- Holds the middle of a robot's front skirt, where a castor's opening leaves no floor plate behind it.
- Datum: centre of the floor plate's top face; front is −y; mm.
- Skirt: inside radius 244, one M4 screw at the front, 37 up. A light rail stands 3.4 off its inside, up to 27 above datum, and its flange 1 off, up to 33.
- Floor plate: M4 threads at (±125.1, −164.7) and (±115.6, −170.2).
- Castor: swings through a 65 radius about (0, −168), up to 40 above datum at full travel.
- A rocking plate, 36 to 41 up at rest, has corners at (±62, −204), (±100, −187) and (±138, −141).
- A lidar hangs over the front, down to 49 above datum.
- Shoes knock the skirt: take 50 N inward.
- 150 a year.

Since the floor ends beside the castor, the support has to start at the sides and meet in front. A strip on edge does it. It has to fit between the deep part of the light rail, which ends at 27 mm, and the lidar at 49, so it is 18 mm high and runs from 28 to 46.

The middle stretch stands 5 mm behind the skirt, clear of the rail, and a pressed-in M4 standoff bridges the distance. At 28 mm either side of the middle the strip turns back by 30°. Its wings then pass the rocking plate with about 6 mm to spare.

At each end a 22 mm leg drops to a foot with two screws, so the foot can't twist. The strip's middle is the weak place. Even as a straight beam it would see 25 N × 128 mm = 3.2 N m there, on the 10.9 × 3 mm beside the standoff's hole: about 195 MPa, where mild steel yields at 235. Mild steel, 3 mm thick, is laser cut and bent in one piece, then powder coated.

CAD program (CadQuery, mm):

```python
"""Skirt bow. Reaches round the front castor to the skirt's middle screw; its origin is the middle of the floor plate."""

import math
import cadquery as cq

CLEAR = {3: 3.4, 4: 4.5, 5: 5.5, 6: 6.6}  # clearance holes, ISO 273
STANDOFF_D = {3: 4.2, 4: 7.1}  # self-clinching standoffs, and their holes

FLOOR_Z = 34
FLOOR_T = 5
PLATE_T = 3
FLOOR_TOP = FLOOR_Z + FLOOR_T
SKIRT_R = 244
SKIRT_SCREW_Z = 76
TAB_W, TAB_END, TAB_STANDOFF = 22, 9, 8  # a leg's width, half the strip's height, and from the strip's inner face to the skirt
BRACKET_PITCH = 11
BOW_KNEE, BOW_ANGLE, BOW_WING, BOW_FOOT, BOW_SCREW = 28, 30, 126, 21, 14.5  # the bow round the front castor


def mirrored(side):
    """A whole outline from its right side."""
    return side + [(-x, y) for x, y in reversed(side)]


def rounded(corners):
    """A polygon whose corners (x, y, radius) are rounded."""
    points = [(x, y) for x, y, _ in corners]
    shape = cq.Sketch().polygon(points + points[:1])
    for x, y, radius in corners:
        if radius:
            shape = shape.reset().vertices(cq.selectors.NearestToPointSelector((x, y, 0))).fillet(radius)
    return shape.reset()


def folded(line, t):
    """The side view of sheet t thick that follows a centre line, bent to an inside radius of t."""
    ways = [(cq.Vector(*b) - cq.Vector(*a)).normalized() for a, b in zip(line, line[1:])]
    left, right = [], []
    for point, a, b in zip(line, ways[:1] + ways, ways + ways[-1:]):
        across = cq.Vector(-a.y - b.y, a.x + b.x) * (t / 2 / (1 + a.dot(b)))
        turn = a.cross(b).z
        near, far = (0, 0) if abs(turn) < 1e-9 else (t, 2 * t) if turn > 0 else (2 * t, t)
        left.append((point[0] + across.x, point[1] + across.y, near))
        right.append((point[0] - across.x, point[1] - across.y, far))
    return rounded(left + right[::-1])


t, screw_z = PLATE_T, SKIRT_SCREW_Z - FLOOR_TOP
knee = (BOW_KNEE, TAB_STANDOFF - SKIRT_R - t / 2)
end = (
    knee[0] + BOW_WING * math.cos(math.radians(BOW_ANGLE)),
    knee[1] + BOW_WING * math.sin(math.radians(BOW_ANGLE)),
)

# the strip
bow = (
    cq.Workplane("XY", origin=(0, 0, screw_z - TAB_END))
    .placeSketch(folded(mirrored([end, knee]), t))
    .extrude(2 * TAB_END)
)

# the right leg, drawn with x along its wing and y inward
foot_holes = (
    cq.Workplane("XY", origin=(BOW_WING - TAB_W / 2, BOW_SCREW, 0))
    .rarray(BRACKET_PITCH, 1, 2, 1)
    .circle(CLEAR[4] / 2)
    .extrude(t, both=True)
)
leg = (
    cq.Workplane("YZ", origin=(BOW_WING - TAB_W, 0, 0))
    .placeSketch(folded([(BOW_FOOT, t / 2), (0, t / 2), (0, screw_z)], t))
    .extrude(TAB_W)
    .cut(foot_holes)
    .rotate((0, 0, 0), (0, 0, 1), BOW_ANGLE)
    .translate((*knee, 0))
)

# the standoff's hole
standoff_hole = (
    cq.Workplane("XZ", origin=(0, TAB_STANDOFF - SKIRT_R, screw_z))
    .circle(STANDOFF_D[4] / 2)
    .extrude(1.5 * t, both=True)
)

result = bow.union(leg).union(leg.mirror("YZ")).cut(standoff_hole)
```
